This vessel holds 15 mL of sample in a centrifuge at 50,000 x g, tilted 25 degrees, and gathers solids at its lower end. Its barrel enters 17.2 mm adapter bores and rack holes up to 17.5 mm; the adapter's seat will be cut to match the lower end.

Measured down from the rim, a screw cap covers the first 6.8 mm. Its round thread is 14 × 1.5 mm, two-start, with a 13 mm root. A flat seal, 10.4 to 13.6 mm across, presses on the rim with 100 N, and a 10.4 mm spigot enters 1.3 mm. An 8 mm pipette must pass. The rim may stand 125 mm above the tip.

Water pressure rises 0.49 MPa per millimetre of radial depth. The adapter supports the barrel and the cap's side, but nothing between them; along the tube, the neck and shoulder carry the cap's weight in the spin. Volume must be readable every 0.5 mL from 2 to 15 mL. It is steamed at 121 °C and wiped with ethanol. We need 300,000 a year.

The cap's thread forces a mouth narrower than the barrel, so no solid core could come out. I blow the tube in medical polypropylene, which bears the steam and ethanol.

The barrel is 16.9 mm across with a 1.0 mm wall: it stretches only 1.8% before the 17.2 mm bore supports it. The cone is 25 mm long. Its half angle, at most about 14 degrees inside, is less than the 25 degree tilt, so solids slide to the tip. The wall there is 1.3 mm, because the pinch seam crosses it.

Nothing supports the shoulder and neck, so their wall is 1.4 mm and they meet in a 3 mm outside radius. The throat is 10.2 mm, 1.1 mm clear of the pipette on each side. The seal gets a flat rim, 11.2 to 13 mm across, because a blown bore is inexact. The 14 mm thread band starts 0.8 mm below it.

Twenty-seven ticks, 0.07 mm deep, take the ink and leave 0.93 mm of barrel wall.

The part in CadQuery (millimetres):

```python
"""Tube. Z runs up from the outside of the tip at 0 to the rim at RIM_Z."""

from math import acos, atan, cos, pi, sin, sqrt, tan
import cadquery as cq

BARREL_D = 16.9  # for adapter bores of 17.2 and rack holes up to 17.5
WALL = 1.0
NECK_WALL, NECK_BLEND = 1.4, 4.0  # shoulder and neck carry the cap; their wall runs out into the barrel
TIP_WALL, SEAM_H = 1.3, 10.0  # the wall is heavier as far as the seam runs
TIP_D, TIP_R = 6.0, 1.3
CONE_H = 25.0
KNEE_R = 8.0
SHOULDER_Z, SHOULDER_R = 99.6, 7.5
NECK_D, NECK_R = 13.0, 3.0
RIM_Z = 112.8
THREAD_D, PITCH, STARTS = 14.0, 1.5, 2
TURNS = 1.5
LAND_H, RUN_OUT = 0.8, 1.5  # over and under the full thread
LEAD = STARTS * PITCH
THREAD_DEPTH = (THREAD_D - NECK_D) / 2
THREAD_TOP = RIM_Z - LAND_H
THREAD_END = THREAD_TOP - TURNS * LEAD
FIRST_ML, LAST_ML = 2, 15
TICK_R, TICK_DEPTH = 0.2, 0.07
TICK_START, LONG_ARC, SHORT_ARC = 182, 98, 78


def round_corners(sketch, *corners):
    """Rounds the sketch's corner at each (point, radius)."""
    for point, radius in corners:
        sketch.reset().vertices(cq.selectors.NearestToPointSelector((*point, 0))).fillet(radius)
    sketch.reset()


def arc_point(centre, radius, angle):
    """The point of a circle at an angle in radians."""
    return centre[0] + radius * cos(angle), centre[1] + radius * sin(angle)


def tube_body(wall=0.0, neck_wall=0.0, tip_wall=0.0):
    """Cone, barrel, shoulder and threaded neck as a solid; with the walls, the room inside them."""
    slant = atan((BARREL_D - TIP_D) / 2 / CONE_H)
    barrel, neck, thread = BARREL_D / 2 - wall, NECK_D / 2 - neck_wall, THREAD_D / 2 - neck_wall
    tip, seam_end = ((TIP_D / 2 + z * tan(slant) - t / cos(slant), z)
                     for z, t in ((tip_wall, tip_wall), (SEAM_H, wall)))
    knee = (barrel, CONE_H + wall * tan(slant / 2))
    shoulder = (BARREL_D / 2 - neck_wall, SHOULDER_Z)

    # The shoulder's arc runs tangentially into the hollow under the neck
    shoulder_r, hollow_r = SHOULDER_R - neck_wall, NECK_R + neck_wall
    shoulder_centre = (BARREL_D / 2 - SHOULDER_R, SHOULDER_Z)
    lean = acos((NECK_D / 2 + NECK_R - shoulder_centre[0]) / (SHOULDER_R + NECK_R))
    hollow_centre = arc_point(shoulder_centre, SHOULDER_R + NECK_R, lean)
    shoulder_end = arc_point(shoulder_centre, shoulder_r, lean)
    throat = (neck, hollow_centre[1])

    points = [throat, (neck, THREAD_END - RUN_OUT), (thread, THREAD_END), (thread, RIM_Z), (0.0, RIM_Z),
              (0.0, tip_wall), tip, seam_end, knee, (barrel, SHOULDER_Z - NECK_BLEND), shoulder]
    section = cq.Sketch()
    for start, end in zip(points, points[1:]):
        section.segment(start, end)
    section.arc(shoulder, arc_point(shoulder_centre, shoulder_r, lean / 2), shoulder_end)
    section.arc(shoulder_end, arc_point(hollow_centre, hollow_r, pi + lean / 2), throat)
    section.assemble()
    round_corners(section, (tip, TIP_R - wall), (knee, KNEE_R - wall))
    return cq.Workplane("XZ").placeSketch(section).revolve(360, (0, 0, 0), (0, 1, 0))


def tick_heights(room):
    """The liquid's level at each half millilitre, from the room inside."""
    bore_area = pi * (BARREL_D / 2 - WALL) ** 2
    levels, z = [], CONE_H
    for half in range(2 * FIRST_ML, 2 * LAST_ML + 1):
        while abs(lack := 500 * half - room.intersect(
                cq.Workplane("XY").circle(BARREL_D).extrude(z)).val().Volume()) > 1:
            z += lack / bore_area
        levels.append(z)
    return levels


def outside_r(z):
    """The radius of barrel or shoulder at a height."""
    return BARREL_D / 2 - SHOULDER_R + sqrt(SHOULDER_R ** 2 - max(z - SHOULDER_Z, 0) ** 2)


outside, room = tube_body(), tube_body(WALL, NECK_WALL, TIP_WALL)
ticks = tick_heights(room)
tube = outside.cut(room)

# Land and thread start under the rim
land = (
    cq.Workplane("XZ")
    .polyline([(THREAD_D / 2, THREAD_TOP), (THREAD_D / 2, RIM_Z), (NECK_D / 2, RIM_Z),
               (NECK_D / 2, THREAD_TOP + THREAD_DEPTH)])
    .close()
    .revolve(360, (0, 0, 0), (0, 1, 0))
)
tube = tube.cut(land)

# Ticks
for heights, arc in ((ticks[::2], LONG_ARC), (ticks[1::2], SHORT_ARC)):
    grooves = (
        cq.Workplane("XZ")
        .pushPoints([(outside_r(z) + TICK_R - TICK_DEPTH, z) for z in heights])
        .circle(TICK_R)
        .revolve(arc, (0, 0, 0), (0, 1, 0), combine=False)
        .rotate((0, 0, 0), (0, 0, 1), TICK_START)
    )
    tube = tube.cut(grooves)

result = tube
```
